A cover is needed over the lift drive of a sewer crawler, against knocks, scraping and falling dirt. With x forward from the middle axle and z up from the lift screw's axis, it begins at x = −9. Two side plates stand 62 mm apart inside, and the housings between them are 59 mm wide, up to z = 28. On each side, M2.5 screws cross that gap at (6, 20), (19, 20), (72, 20), (72, 12) and (118, 20), and an M4 screw at (133, 13). From x = 139 the gap is closed. The end of a scissor link slides to and fro below the gap on each side, and reaches up to z = 6.2. A front housing, whose top lies at z = 35.5 at its middle, stands from x = 158 to 183.5 and wants cover too. Nothing may rise above z = 42, because of small pipes. Each of 150 crawlers a year has one.

The gap of 1.5 mm on each side settles the sheet. Stainless 304 of 1.5 mm fills it, so the side plates' own screws clamp the roof and it needs none of its own. It is laser-cut, bent four times and drilled. The laser leaves its cut edges sharp, and those at the front and rear lie open to the hand that lifts the crawler. So all are broken by 0.3 mm while the sheet is still flat; the model shows the break at the front and rear.

The top is flat for 20 mm and then falls at 18° to both sides, which sheds dirt and follows the round of a pipe. It reaches z = 38, 4 mm under the limit. The skirts go down to z = 7, which clears the links by 0.8 mm, and end at x = 138, just before the gap closes.

From there the top alone runs on to x = 181, about 1 mm over the front housing. Its front corners are rounded to 5 mm, so they do not catch. The screw holes are 2.9 and 4.5 mm, plain clearance, since the heads sit in the side plates.

The model, in FreeCAD:

```python
"""Roof."""

import math
import FreeCAD as App
import Part
from FreeCAD import Vector


def polar(radius, angle, centre=(0, 0)):
    return centre[0] + radius * math.cos(math.radians(angle)), centre[1] + radius * math.sin(math.radians(angle))


SIDES = (-1, 1)
EDGE_BREAK = 0.3  # of all cut edges; drawn where a hand meets them
CLEARANCE = {1.6: 1.8, 2: 2.4, 2.5: 2.9, 3: 3.4, 4: 4.5, 5: 5.5}
SIDE_Y = 31
NOSE_SCREWS = [(133, 13), (149, 13)]
HOUSING_SCREWS, ROOF_SCREW = [(6, 20), (19, 20), (72, 20), (72, 12)], (118, 20)
WING_Z = 7
SHEET_T, SHEET_R = 1.5, 2
ROOF_REAR, ROOF_SKIRT, ROOF_FRONT, ROOF_TIP_R = -9, 138, 181, 5
ROOF_Z, ROOF_FLAT, ROOF_SLOPE, ROOF_NOSE = 37.25, 10, 18, 17  # the middle of the sheet
ROOF_Y = SIDE_Y - SHEET_T / 2
ROOF_HALF = [(ROOF_FLAT, ROOF_Z), (ROOF_Y, ROOF_Z - (ROOF_Y - ROOF_FLAT) * math.tan(math.radians(ROOF_SLOPE))), (ROOF_Y, WING_Z)]


def outline(rows, x):
    """A face across the x axis; a row is y, z and, for a round corner, its radius."""
    points = [Vector(x, row[0], row[1]) for row in rows]
    corners = []
    for i, (row, point) in enumerate(zip(rows, points)):
        if len(row) == 2:
            corners.append([point])
            continue
        radius = row[2]
        back = (points[i - 1] - point).normalize()
        on = (points[(i + 1) % len(points)] - point).normalize()
        half = back.getAngle(on) / 2
        start = point + back * (radius / math.tan(half))
        middle = point + (back + on).normalize() * (radius / math.sin(half) - radius)
        end = point + on * (radius / math.tan(half))
        corners.append([start, middle, end])
    edges = []
    for corner, following in zip(corners, corners[1:] + corners[:1]):
        if len(corner) == 3:
            edges.append(Part.Arc(*corner).toShape())
        edges.append(Part.LineSegment(corner[-1], following[0]).toShape())
    return Part.Face(Part.Wire(edges))


def both_sides(half):
    return [(-y, *rest) for y, *rest in reversed(half)] + list(half)


def band(line, thickness, radius, x):
    """The section of a sheet that is bent along this middle line."""
    ways = [math.atan2(b[1] - a[1], b[0] - a[0]) for a, b in zip(line, line[1:])]
    faces = {1: [], -1: []}
    for point, before, after in zip(line, ways[:1] + ways, ways + ways[-1:]):
        for side, rows in faces.items():
            place = polar(side * thickness / 2 / math.cos((after - before) / 2), math.degrees(before + after) / 2 + 90, point)
            rows.append(place if after == before else (*place, radius + thickness * (side * (after - before) < 0)))
    return outline(faces[1] + faces[-1][::-1], x)


def drilled(points, d, depth):
    """Drills for both flanks, from the outside inward."""
    return [Part.makeCylinder(d / 2, depth, Vector(x, side * SIDE_Y, z), Vector(0, -side, 0))
            for side in SIDES for x, z in points]


nose_line = both_sides([ROOF_HALF[0], polar(ROOF_NOSE, -ROOF_SLOPE, ROOF_HALF[0])])
nose = band(nose_line, SHEET_T, SHEET_R, ROOF_SKIRT).extrude(Vector(ROOF_FRONT - ROOF_SKIRT, 0, 0))
tips = [e for e in nose.Edges
        if e.CenterOfMass.x > ROOF_FRONT - 0.01 and abs(e.CenterOfMass.y) > nose_line[-1][0] - 0.1]
nose = nose.makeFillet(ROOF_TIP_R, tips)
front = [e for e in nose.Edges
         if e.CenterOfMass.x > ROOF_FRONT - 0.01 and abs(e.CenterOfMass.y) < 0.01]
nose = nose.makeChamfer(EDGE_BREAK, front)  # runs on round the corners, back to the skirts

roof = band(both_sides(ROOF_HALF), SHEET_T, SHEET_R, ROOF_REAR).extrude(Vector(ROOF_SKIRT - ROOF_REAR, 0, 0))
roof = roof.fuse(nose).removeSplitter()
roof = roof.makeChamfer(EDGE_BREAK, [e for e in roof.Edges if e.CenterOfMass.x < ROOF_REAR + 0.01])
roof = roof.cut(drilled([*HOUSING_SCREWS, ROOF_SCREW], CLEARANCE[2.5], SHEET_T)
                + drilled(NOSE_SCREWS[:1], CLEARANCE[4], SHEET_T))

result = roof
Part.show(result)
```
